Please design the leg for a low roller table. Six of them stand under its frame, and each takes a bought levelling foot.

Heights from the floor:
- The frame's tubes are 40 mm wide, with their underside at 210 mm.
- The foot has an M16 stud. Its plain base ends at 26 mm and the stud's top is at 120 mm. A nut 15 mm high locks it from below.

The fitter must be able to raise the table 30 mm and lower it 10 mm on an uneven floor.

A leg may carry 1.5 kN when the load stands over it. Boxes starting and stopping also push the table sideways a little. The frame is welded and painted, and the floor is often damp. We build 30 tables a year, which makes 180 legs.

The leg is short and mainly has to hold a thread. Tube would need a threaded plug or plate welded into its end. Solid 40 mm square S235 bar needs only a saw cut and one tapped hole, and its width matches the frame's tube for welding.

It is 140 mm long, so its lower end stands 70 mm above the floor. The stud then enters 50 mm. Raising the table 30 mm leaves 20 mm of thread engaged, more than the stud's diameter. The thread is 60 mm deep, which allows the 10 mm of lowering, and the locking nut still clears the foot's base.

The load hardly matters: 1.5 kN on about 1,400 mm² round the hole is 1 MPa. The 12 mm of steel on each side of the M16 thread resists sideways knocks. The bar costs some weight, 1.7 kg a leg, which a table fixed to the floor can bear.

The part in build123d (millimetres):

```python
"""Table leg. It stands upright; z = 0 is its lower end, 70 above the floor."""

from build123d import *

Z = Vector(0, 0, 1)
PITCH = {3: 0.5, 4: 0.7, 5: 0.8, 6: 1, 8: 1.25, 10: 1.5, 12: 1.75, 16: 2}
TUBE = (40, 60)
TUBE_Z = 240
TABLE_LEG = 40
LEG_Z = 70


def facing(at, way, across=None):
    """A place at a point, with its z along way."""
    return Plane(origin=at, z_dir=way, x_dir=across).location


def holes(points, way, d, depth):
    """Holes from each point, against way."""
    with Locations(*[facing(p, way) for p in points]):
        Cylinder(d / 2, depth, align=(Align.CENTER, Align.CENTER, Align.MAX), mode=Mode.SUBTRACT)


def blind_threads(points, way, d, depth, pitch=None):
    """Tapped blind holes, with the core drill's run-out under the thread."""
    pitch = pitch or PITCH[d]
    holes(points, way, d, depth)
    holes(points, way, round(d - pitch, 1), depth + 3 * pitch)


def oblong(w, h, r=0, plane=Plane.XY, at=(0, 0)):
    with BuildSketch(plane) as blank:
        with Locations(at):
            RectangleRounded(w, h, r) if r else Rectangle(w, h)
    return blank.sketch


with BuildPart() as part:
    extrude(oblong(TABLE_LEG, TABLE_LEG), TUBE_Z - TUBE[1] / 2 - LEG_Z)
    blind_threads([(0, 0, 0)], -Z, 16, 60)

result = part.part
```
